This is the left half of the outer skin of a small unmanned aircraft's body, 12 a year, in sun and wet-grass spray at up to 400 Pa of air pressure. With x out from the middle plane, y aft of the wing's leading edge and z up from the ground (mm), it runs from y -380 to 558 and is bonded to frames at y -380, -130, 128, 391 and 554, whose half widths are about 107, 165, 225, 200 and 155; a mirrored half meets it at x 0 on an inner strip. Through its side pass square tubes of 30 at (y 147, z 704) and 16 at (383, 570), a 10 tube at (300, 700), two 7 leads at (180, 702) and one at (27, 688); through its belly pass 12 spacers at x 35, y 120 and 383, and a sensor's 17 wide view at x 45, y -140.

The skin only has to hold a smooth shape between frames at most about 260 mm apart, so a 1 mm skin will do, and I form it from 2 mm ASA sheet, which stands up to sun. At 12 a year a vacuum-forming tool is cheap enough, and a half body draws off it sideways in one pull. Over the half body and the tool's ends the sheet stretches to about 1.6 times the area it covers: 2 mm leaves 2 / 1.6, about 1.2 mm on average, while 1 mm sheet would end at about 0.6 mm. The flank touches the tool first and stays thicker; toward the keel, the roof and the ends the sheet stretches most and may end under 1 mm. So I blow the hot sheet up into a bubble before the tool rises, which evens it out, and measure the first skin along its edges: if it is under 1 mm there, it takes thicker sheet. The tool has the shape of the inner face, so that uneven thickness lies outside and the frames still fit; the wing's root fairings, drawn 0.12 mm off a 1 mm skin, are sanded to suit.

The edge stops 0.08 mm short of the middle plane. With the mirrored half that leaves 0.16 mm for glue.

The openings are round, so that they can be made in one drill jig. A 30 mm square tube measures 42.4 mm across its corners and gets a 44 mm hole; the 16 mm tube measures 22.6 mm and gets 24 mm. The 10 mm tube has 12 mm, each lead opening 16 mm, the two belly spacers 14 mm and the sensor 22 mm. None of these holes locates anything: the frames do that, and the skin just clears what passes.

The part in CadQuery (millimetres):

```python
"""Port pod shell."""

import math
import cadquery as cq

NOSE_Y = -535
CAP_Y = -380
DOOR_Y = 558
END_Y = 1790
POD = [(NOSE_Y, 0, 415, 415, 415, 2, 2), (-520, 40, 375, 417, 459, 2, 2), (-480, 72, 344, 422, 496, 2, 2),
       (-420, 96, 325, 432, 535, 2, 2.05), (-340, 119, 311, 450, 598, 2, 2.15), (-240, 143, 300, 470, 684, 2, 2.3),
       (-120, 170, 291, 485, 754, 2, 2.45), (0, 194, 286, 490, 793, 1.9, 2.55), (140, 209, 284, 490, 813, 1.75, 2.6),
       (280, 211, 285, 500, 817, 1.65, 2.6), (410, 200, 290, 560, 808, 1.6, 2.55), (560, 155, 318, 670, 786, 1.6, 2.5),
       (720, 110, 440, 688, 763, 1.8, 2.25), (900, 79, 585, 700, 752, 2, 2.05), (1100, 58, 654, 709, 751, 2, 2),
       (1300, 48, 670, 714, 754, 2, 2), (1460, 43, 675, 717, 760, 2.2, 2), (1580, 42, 678, 722, 769, 2.8, 2),
       (1700, 32, 688, 720, 757, 2.5, 2), (END_Y, 10, 707, 718, 729, 2, 2)]
SHOULDER_X, SHOULDER_Z, SHOULDER_FROM, SHOULDER_TO = 226, 702, 40, 300
SHOULDER_FADE = dict(ahead=86, behind=70, above=28, below=35)
SHELL = 1.0
BOND = 0.08  # glue gap under the skin and to each side of a seam
FRONT_Y = -130
SPAR_FRAME_Y = 128
GEAR_Y = 391
RANGER_X = 45
WING_Z = 688
SPAR_Y, SPAR_Z, REAR_SPAR_Y, REAR_SPAR_Z = 147, 16, 300, 12
POWER_WAY, SIGNAL_WAY = (180, 14, 16, 30, 16), (27, 0, 22, 12, 10)  # y, z, width, height and length of the plugs at root and nacelle
BEAM = 16
HARDPOINT_X = 35
STRUT_TOP = (215, 570)
X, Z = cq.Vector(1, 0, 0), cq.Vector(0, 0, 1)


def steps(a, b, step):
    count = max(round((b - a) / step), 1)
    return [a + (b - a) * k / count for k in range(count + 1)]


def pod_row(y):
    """The sizes of POD at y, on a smooth curve that rounds off the nose."""
    knots, u = [math.sqrt(row[0] - NOSE_Y) for row in POD], math.sqrt(y - NOSE_Y)
    k = min(sum(knot <= u for knot in knots), len(POD) - 1) - 1
    h = knots[k + 1] - knots[k]
    t, sizes = (u - knots[k]) / h, []
    for column in list(zip(*POD))[1:]:
        p, q = ((column[b] - column[a]) / (knots[b] - knots[a]) for a, b in ((max(i - 1, 0), min(i + 1, len(POD) - 1)) for i in (k, k + 1)))
        sizes.append((1 + 2 * t) * (1 - t) ** 2 * column[k] + t * (1 - t) ** 2 * h * p + t * t * (3 - 2 * t) * column[k + 1] + t * t * (t - 1) * h * q)
    return sizes


def pod_point(y, turn):
    """x and z on the port skin, from the top (turn = pi / 2) to the keel: an oval, drawn out into the wing shoulder."""
    half, belly, widest, top, above, below = pod_row(y)
    high, n = (top - widest, above) if turn > 0 else (widest - belly, below)
    c, s = abs(math.cos(turn)), math.sin(turn)
    r = (c ** n + abs(s) ** n) ** (-1 / n)
    x, z = half * r * c, widest + high * r * s
    ahead, behind = (12 * math.log1p(math.exp(past / 12)) for past in (SHOULDER_FROM - y, y - SHOULDER_TO))
    rise = z - SHOULDER_Z + ahead / 4
    away = math.hypot(ahead / SHOULDER_FADE["ahead"], behind / SHOULDER_FADE["behind"], rise / SHOULDER_FADE["above" if rise > 0 else "below"], 0.6) - 0.6
    flank = 1 - (1 - min(1, 2.2 * r * c)) ** 2
    return x + (SHOULDER_X - x) * math.exp(-away - 0.12 * away ** 2) * flank, z


def pod_normal(y, turn):
    """The skin's outward normal, scaled to a length of one across the pod."""
    if abs(turn) > math.pi / 2 - 1e-6:
        out = (0, math.copysign(1, turn))
    else:
        (x0, z0), (x1, z1) = pod_point(y, turn + 0.002), pod_point(y, turn - 0.002)
        out = ((z0 - z1) / math.hypot(x1 - x0, z1 - z0), (x1 - x0) / math.hypot(x1 - x0, z1 - z0))
    (x0, z0), (x1, z1) = pod_point(y, turn), pod_point(y + 0.1, turn)
    return cq.Vector(out[0], -((x1 - x0) * out[0] + (z1 - z0) * out[1]) / 0.1, out[1])


def on_skin(y, z=None, x=None):
    """The place on the port skin at that height, or on the belly at that x."""
    low, high = -math.pi / 2, math.pi / 2 if x is None else 0
    for _ in range(40):
        turn = (low + high) / 2
        p = pod_point(y, turn)
        low, high = (turn, high) if (p[1] < z if x is None else p[0] < x) else (low, turn)
    return cq.Vector(p[0], y, p[1])


def pod_curve(y, inset=0, count=48):
    """The port half of the section at y, inset from the skin."""
    turns = [math.pi * (0.5 - k / 400) for k in range(401)]
    fine = [pod_point(y, turn) for turn in turns]
    run = [0]
    for a, b in zip(fine, fine[1:]):
        run.append(run[-1] + math.dist(a, b))
    points = []
    for k in range(count + 1):
        s = run[-1] * k / count
        i = min(sum(r <= s for r in run), 400) - 1
        turn = turns[i] - math.pi / 400 * (s - run[i]) / (run[i + 1] - run[i])
        (x, z), out = pod_point(y, turn), pod_normal(y, turn)
        points.append(cq.Vector(x - out.x * out.Length * inset if 0 < k < count else 0, y, z - out.z * out.Length * inset))
    step = (points[1] - points[0]).Length
    return cq.Edge.makeSpline(points, tangents=[X * step, X * -step], parameters=list(range(count + 1)), scale=False)


def pod_skin(ys):
    """The port half of the skin over the stations ys; it is lofted long, so that its ends run out fair once trimmed."""
    step = ys[1] - ys[0]
    sections = []
    for k in range(len(ys) + 4):
        y = ys[0] - 1.5 * step + k * step
        a, b = pod_curve(y), pod_curve(y, SHELL)
        sections.append(cq.Wire.assembleEdges([
            a,
            cq.Edge.makeLine(a.endPoint(), b.endPoint()),
            b,
            cq.Edge.makeLine(b.startPoint(), a.startPoint()),
        ]))
    return cq.Workplane(obj=cq.Solid.makeLoft(sections))


SHELL_YS = steps(CAP_Y, DOOR_Y, 14)
BEAM_YS = (SPAR_FRAME_Y - BEAM / 2, GEAR_Y - BEAM / 2)
RANGER_Y = FRONT_Y - 10


def shell_holes():
    """Mouth, outward direction and diameter of each hole in the port shell"""
    flank = [(SPAR_Y, WING_Z + SPAR_Z, 44), (REAR_SPAR_Y, WING_Z + REAR_SPAR_Z, 12), (BEAM_YS[1], STRUT_TOP[1], 24),
             *((y, WING_Z + z, 16) for y, z, *_ in (POWER_WAY, SIGNAL_WAY))]
    belly = [*((HARDPOINT_X, y, 14) for y in BEAM_YS), (RANGER_X, RANGER_Y, 22)]
    return [*((on_skin(y, z) + X * 12, X, d) for y, z, d in flank), *((on_skin(y, x=x) - Z * 12, Z * -1, d) for x, y, d in belly)]


# the skin, trimmed to its ends and to the seam
trim = cq.Workplane("XY", origin=(BOND, CAP_Y, 0)).box(400, DOOR_Y - CAP_Y, 1000, centered=False)
shell = pod_skin(SHELL_YS).intersect(trim)

for mouth, way, d in shell_holes():
    shell = shell.cut(cq.Workplane(obj=cq.Solid.makeCylinder(d / 2, 60, mouth, way * -1)))

result = shell
```
